Beside an air cylinder, two of these rods keep a robot's suction head straight while it moves up and down.
- Each slides in a bush 100 mm long, with a PTFE-lined liner of 20 bore and 25 length at each end.
- The head's plate hangs 280 mm below the bush at the lowest point and rises by 200. An M10 screw comes up through it and reaches about 15 into the rod.
- Sideways load for each rod: 270 N, acting 477 mm below the bush, when the arm swings a 50 kg sack.
- At the lowest point both liners must still be fully engaged.
- Dusty air, no lubrication.
- 2,000 a year.

The length follows from the lowest position: 280 below the bush plus 100 inside it, and 2 mm more for the chamfer on the upper end, so that the upper liner is never left short. That makes 382.

At the bush, 270 N × 477 mm = 129 N m bends the rod. For 20 mm across that is 129,000 / 785 = 164 N/mm², which hardened shaft steel carries easily. The liners, 75 apart between centres, see about 2 kN, or 4 N/mm².

Hardness matters more than strength, since dust gets between rod and liner. I saw hardened shafting to length and grind it to 19.97, an f7 fit, so that it runs dry in the liner without rattling.

The lower end has an M10 thread, 19 mm deep for the screw. Between its ends the rod is plain, so the bush can pass anywhere.

The upper end goes up through both liners when the rod is fitted. With only 0.03 mm of play, a sharp edge there would shave the PTFE, so I grind a chamfer on that end, 1.5 mm long and at 30° to the axis, and round its edges to 0.5. With the rounding it takes up 1.6 of the 2 mm above the upper liner, which is still fully engaged.

The part in build123d (millimetres):

```python
"""Guide rod."""

import math
from dataclasses import dataclass
from build123d import *

PITCH = {3: 0.5, 4: 0.7, 5: 0.8, 6: 1, 8: 1.25, 10: 1.5, 12: 1.75, 16: 2, 20: 2.5, 24: 3}
TAP_DRILL = {3: 2.5, 4: 3.3, 5: 4.2, 6: 5, 8: 6.8, 10: 8.5, 12: 10.2, 16: 14, 20: 17.5, 24: 21}
WAYS = {"+X": ((1, 0, 0), (0, 1, 0)), "-X": ((-1, 0, 0), (0, -1, 0)), "+Y": ((0, 1, 0), (-1, 0, 0)),
        "-Y": ((0, -1, 0), (1, 0, 0)), "+Z": ((0, 0, 1), (1, 0, 0)), "-Z": ((0, 0, -1), (1, 0, 0))}
CUT = Mode.SUBTRACT


def facing(way, x=0, y=0, z=0):
    """A place at x, y, z whose own z looks that way."""
    return Location(Plane((x, y, z), z_dir=WAYS[way][0], x_dir=WAYS[way][1]))


@dataclass(frozen=True)
class Drilled:
    """A hole into the face at that place; tap is the size of its thread, fine its pitch if that isn't coarse."""
    at: Location
    d: float
    depth: float
    tap: float = 0
    tap_depth: float = 0
    reamed: bool = False
    through: bool = False
    fine: float = 0
    sink: float = 0

    @property
    def mouth(self):
        """The countersink's diameter."""
        return (self.tap or self.d) + 0.6 if self.tap or self.reamed else self.sink


def tapped(at, size, engaged, fine=0):
    pitch = fine or PITCH[size]
    return Drilled(at, size - fine if fine else TAP_DRILL[size], math.ceil(engaged + 4.5 * pitch), size, engaged + 2 * pitch, fine=fine)


GUIDE_D = 20
GUIDE_L = 382
GUIDE_ROD_D = GUIDE_D - 0.03
GUIDE_LEAD, LEAD_R = (1.5, 30), 0.5  # length and angle of the cone that leads the rod into its liners; radius of the cone's edges
GUIDE_ROD = [(0, 0), (GUIDE_ROD_D / 2, 0), (GUIDE_ROD_D / 2, GUIDE_L - GUIDE_LEAD[0]),
             (GUIDE_ROD_D / 2 - GUIDE_LEAD[0] * math.tan(math.radians(GUIDE_LEAD[1])), GUIDE_L), (0, GUIDE_L)]


def drill(holes):
    """Cuts the holes from the part that is being built, with their points and countersinks."""
    bits = []
    for hole in holes:
        wide, point = (hole.tap or hole.d) / 2, 0 if hole.through else hole.d / 2 / math.tan(math.radians(59))
        outline = [(0, 0), (hole.mouth / 2, 0), (wide, wide - hole.mouth / 2)] if hole.mouth else [(0, 0), (wide, 0)]
        if hole.tap:
            outline += [(wide, -hole.tap_depth), (hole.d / 2, -hole.tap_depth)]
        outline += [(hole.d / 2, -hole.depth), (0, -hole.depth - point)]
        bits.append(hole.at * Solid.revolve(Face(Wire.make_polygon([(r, 0, z) for r, z in outline])), 360, Axis.Z))
    add(bits, mode=CUT)


GUIDE_ROD_HOLE = tapped(facing("-Z"), 10, 16)

with BuildPart() as part:
    add(Solid.revolve(Face(Wire.make_polygon([(r, 0, z) for r, z in GUIDE_ROD])), 360, Axis.Z))
    fillet([edge for edge in part.edges().filter_by(GeomType.CIRCLE) if edge.center().Z > GUIDE_L / 2], LEAD_R)
    drill([GUIDE_ROD_HOLE])

result = part.part
```
